The sheet cover over a robot's battery bay is open at its front end and needs closing there against rain. Heights are from the ground and widths from the centreline. The cover's inside profile at that end has a flat top at 523 mm, out to ±260; from there it slopes to ±310 at 457, and its sides go down to 416. The finished cover slides on from the front, over a chassis nose that is 352 mm wide and 440 high. The chassis's front wall, also 440 high, stands right behind the cover's front end. A hood that is fitted afterwards, its top at 473, covers the nose and keeps rain out of the gap round it. The piece carries no load but its share of handling, and 40 are made a year.

The closing panel follows the cover's profile and leaves the nose free. I cut it in one piece from 1.5 mm DC01, a thin, easily welded sheet that is enough where only hands load it.

Its outer edge takes the given corners exactly, so it can be TIG-welded to the top, slopes and sides, and holds the cover's end in shape.

A notch open at the bottom, 354 mm wide and 444 high, clears the nose by 1 mm a side and 4 mm above. The cover can then slide on without scraping paint. On each side of the notch the panel reaches down to 416 mm and laps the front wall. The notch's inner corners have 3 mm radii. The panel stays flat, with no folds, and is powder-coated with the cover.

The model, in CadQuery:

```python
"""Cover front."""

import math
import cadquery as cq

BODY_HALF = 310
BODY_FRONT = -214
FRONT_WALL_TOP = 440
COVER_CENTRE, COVER_R, COVER_T = (-1015, -623), 1400, 1.5
COVER_HALF = 260
SKIRT_TOP_R = 1345
SKIRT_LOW_R = 1312
NOSE_Y = 168
NOSE_T = 8
NOSE_HALF = NOSE_Y + NOSE_T


def on_cover(x, r):
    """The point at x on the arc of radius r about the cover's centre."""
    return x, COVER_CENTRE[1] + math.sqrt(r * r - (x - COVER_CENTRE[0]) ** 2)


low, shoulder, top = (on_cover(BODY_FRONT, r)[1] for r in (SKIRT_LOW_R, SKIRT_TOP_R, COVER_R - COVER_T))
right = [(BODY_HALF, low), (BODY_HALF, shoulder), (COVER_HALF, top)]
gap, notch = NOSE_HALF + 1, FRONT_WALL_TOP + 4
front = (
    cq.Workplane("XY")
    .polyline([*right, *[(-y, z) for y, z in right[::-1]], (-gap, low), (-gap, notch), (gap, notch), (gap, low)])
    .close()
    .extrude(COVER_T)
    .edges("|Z")
    .filter(lambda e: abs(e.Center().y - notch) < 0.01)
    .fillet(3)
)

result = front
```
